Operator console housing for a driverless truck, facing forward from a post. Depths are from the post's front face, heights from the floor.

- A painted steel back pan, 520 wide and 274 high, is bolted to the post. It has M4 threads in both side flanges, at 20.4 mm depth and heights of 1,410 and 1,470 mm.
- The deck below is at 1,380 mm; the console must not touch it.
- To carry in front: a touch screen with a 250 x 160 mm bezel and a battery gauge with a 96 x 86 mm bezel, both held by M3 screws from behind, 6 mm in from the bezel's edges, with a body that starts 14 mm in; six lamps and buttons and one emergency stop, all for 22.3 mm holes and up to 46 mm deep.
- A signal tower on each side: two M4 screws at 48.4 mm depth, heights 1,508 and 1,542, with a lead between them.
- It comes off forward for service. 200 a year.

Everything an operator touches on the console is on one face, so the housing is a lid: a 525 x 279 mm front with four sides folded back 80.4 mm to the post. It is laser-cut from 1.9 mm DC01, bent and powder coated. The long sides run on toward the corners and leave a slot of about 2 mm at each, with a 3.8 mm notch in the front for the bends.

The depth comes from the emergency stop. Its body reaches 46 mm in, which leaves about 30 mm before the back pan for plugs and cables. The lower edge is at 1,381 mm, 1 mm above the deck.

Screen and gauge sit side by side at the top, in openings of 223 x 133 and 69 x 59 mm that their bezels cover. The six lamps and buttons form a row below, 60 mm apart, so their 29 mm nuts can be turned. The stop is apart from them at one end, near the folded corner, where the sheet is stiffest.

The sides go over the pan and have plain 4.5 mm holes for its screws and the towers', with a 9 mm hole for each tower's lead. The shell is 521.2 mm wide inside, which leaves 0.6 mm a side before coating. The coats on shell and pan, some 0.07 mm each, take 0.14 mm of that, so with a front 1 mm narrower, and 0.1 mm a side, the sides wouldn't slip on.

The part in OpenSCAD (millimetres):

```openscad
// Console shell, lying on its front: the origin is the middle of the front's outside, x points to the truck's left, y down and z back to the post.
// The sizes below are in the truck's own axes: x forward, y left, z up from the floor.

$fn = 96;
eps = 0.01;

SIDES = [-1, 1];  // right, left
T2 = 1.9;
CLEAR_3 = 3.4;
CLEAR_4 = 4.5;
PANEL_HOLE = 22.3;  // IEC 60947-5-1 button hole
POST_X = 100;
POST_W = 101.6;
POST_FRONT = POST_X + POST_W;
CONSOLE_X = 282;
CONSOLE_HALF = 262.5;  // leaves 0.6 a side over the back pan, for the coats on both
CONSOLE_Z = [1381, 1660];
CONSOLE_SCREWS = [for (z = [1410, 1470]) [222, z]];
SCREEN = [-58, 1558, 250, 160];  // y, z, width, height
GAUGE = [192, 1555, 96, 86];
BUTTON_Z = 1446;
BUTTON_Y = -170;
BUTTON_STEP = 60;
CONSOLE_STOP = [210, 1440];
TOWER_X = 250;
TOWER_SCREWS = [1508, 1542];

CONSOLE_MID = (CONSOLE_Z[0] + CONSOLE_Z[1]) / 2;
CONSOLE_H = CONSOLE_Z[1] - CONSOLE_Z[0];
BUTTONS = [for (k = [0:5]) [BUTTON_Y + k * BUTTON_STEP, BUTTON_Z]];
BEZEL = 14;

function corners(w, h) = [for (a = SIDES, b = SIDES) [a * w / 2, b * h / 2]];

// A point of the front, from the truck's y and z.
function face(p) = [p[0], CONSOLE_MID - p[1]];

module bore(d, z0, z1, points) {
    for (p = points)
        translate([p[0], p[1], z0 - eps])
            cylinder(d = d, h = z1 - z0 + 2 * eps);
}

// A rectangle standing on y = 0, its two lower corners rounded by r.
module trough(span, deep, r) {
    hull() {
        for (s = SIDES)
            translate([s * (span / 2 - r), r])
                circle(r);
        translate([-span / 2, deep - 1])
            square([span, 1]);
    }
}

// The section of sheet bent up at both ends; the inside radius is the thickness.
module strip(span, deep, thick) {
    difference() {
        trough(span, deep, 2 * thick);
        translate([0, thick])
            trough(span - 2 * thick, deep, thick);
    }
}

// A lid with its outside on z = 0 and four sides folded up; the long sides run on toward the corners and leave a narrow slot there.
module folded_box(length, width, deep, thick) {
    bend = 2 * thick;
    reach = length / 2 - thick - 0.4;

    rotate([90, 0, 90])
        linear_extrude(length - 2 * bend, center = true)
            strip(width, deep, thick);
    rotate([90, 0, 0])
        linear_extrude(width - 2 * bend, center = true)
            strip(length, deep, thick);
    for (y = [-width / 2, width / 2 - thick])
        translate([-reach, y, bend + thick])
            cube([2 * reach, thick, deep - bend - thick]);
}

// A window with rounded corners and the four screws of its bezel.
module window(at, w, h) {
    r = 2;
    translate([at[0], at[1], 0]) {
        translate([0, 0, -eps])
            linear_extrude(T2 + 2 * eps)
                offset(r = r)
                    square([w - 2 * BEZEL + 1 - 2 * r, h - 2 * BEZEL + 1 - 2 * r], center = true);
        bore(CLEAR_3, 0, T2, corners(w - BEZEL + 2, h - BEZEL + 2));
    }
}

module side_holes() {
    rotate([90, 0, 90])
        linear_extrude(2 * (CONSOLE_HALF + eps), center = true) {
            for (p = concat(CONSOLE_SCREWS, [for (z = TOWER_SCREWS) [TOWER_X, z]]))
                translate([CONSOLE_MID - p[1], CONSOLE_X - p[0]])
                    circle(d = CLEAR_4);
            translate([CONSOLE_MID - (TOWER_SCREWS[0] + TOWER_SCREWS[1]) / 2, CONSOLE_X - TOWER_X])
                circle(4.5);
        }
}

difference() {
    folded_box(2 * CONSOLE_HALF, CONSOLE_H, CONSOLE_X - POST_FRONT, T2);
    bore(PANEL_HOLE, 0, T2, [for (p = concat(BUTTONS, [CONSOLE_STOP])) face(p)]);
    for (p = [SCREEN, GAUGE])
        window(face(p), p[2], p[3]);
    side_holes();
}
```
